In the cab of a lift truck the hand controls need something to stand on, just behind the front wall. The wall is capped with a flat steel bar, 10 mm thick, and the part should continue the cap's top surface toward the operator.

Measure x from the cab's middle and y from the cap's rear edge.
- Console: four 4.2 mm screws from below at x = ±85, y = 70 and 150 mm. Its three cables pass through the shelf at x = ±105, y = 110 mm, two of them on the side of the steering disc, through grommets for a 22 mm hole. A tool opening in its base, 89 mm wide at x = −27, y = 110 mm, must be closed from below.
- Steering disc: M20 stud at x = −345, y = 100 mm, with a 64 mm foot.
- Stop button: M20 stud at x = 330, y = 150 mm, with a 60 mm foot.

People will lean on it; allow 1,000 N at the free edge. Twenty a year.

A single flat plate carries all three controls. It is 10 mm thick like the cap, so both surfaces run level and can be welded edge to edge.

From x = −400 to 380 mm and 200 mm deep, it supports the feet of the disc and the button completely. The two rear corners have 40 mm radii, as they face the operator.

A person's 1,000 N at the edge gives 200 N m at the weld. If only 200 mm of the width shares it, the stress is 60 MPa, which mild steel takes easily.

The two M20 studs screw directly into tapped holes; 10 mm of thread is enough for hand controls and needs no nuts below. The console's screws get 4.5 mm holes and its cables 22 mm ones. The plate stays solid under the tool opening and closes it.

Outline and cable holes are laser cut, the screw holes drilled and the two threads tapped.

CAD program (build123d, mm):

```python
"""Console shelf, with its underside at z = 0. The cap's rear edge, the brief's y = 0, lies at y = -390 here."""

from build123d import *

SIDES = (-1, 1)
CLEAR = {3: 3.4, 4: 4.5, 5: 5.5, 6: 6.6, 8: 9, 10: 11, 12: 13.5, 16: 17.5, 20: 22}
CAP_Y = (-450, -390)
CAP_T = 10
GROMMET_D = 22
CONSOLE_Y = -280
JOYSTICK_X = 105
CONSOLE_SCREWS = [(x, y) for x in (-85, 85) for y in (-40, 40)]
CONSOLE_SHELF_X, CONSOLE_SHELF_Y, STEERING_DISC_AT = (-400, 380), -190, (-345, -290)
CAB_STOP_AT = (330, -240)


def shape(*corners):
    """A polygon; a third number rounds that corner."""
    with BuildSketch(mode=Mode.PRIVATE) as sketch:
        Polygon(*[c[:2] for c in corners], align=None)
        for x, y, *radius in corners:
            if radius:
                fillet(sketch.vertices().sort_by_distance((x, y, 0))[0], radius[0])
    return sketch.sketch


def outline(*corners, mode=Mode.ADD):
    add(shape(*corners), mode=mode)


def holes(points, diameter):
    with Locations(*points):
        Circle(diameter / 2, mode=Mode.SUBTRACT)


with BuildPart() as shelf:
    with BuildSketch():
        outline((CONSOLE_SHELF_X[0], CAP_Y[1]), (CONSOLE_SHELF_X[1], CAP_Y[1]), (CONSOLE_SHELF_X[1], CONSOLE_SHELF_Y, 40), (CONSOLE_SHELF_X[0], CONSOLE_SHELF_Y, 40))
        holes([(x, CONSOLE_Y + y) for x, y in CONSOLE_SCREWS], CLEAR[4])
        holes([(s * JOYSTICK_X, CONSOLE_Y) for s in SIDES], GROMMET_D)
        holes([STEERING_DISC_AT, CAB_STOP_AT], 20)
    extrude(amount=CAP_T)

result = shelf.part
```
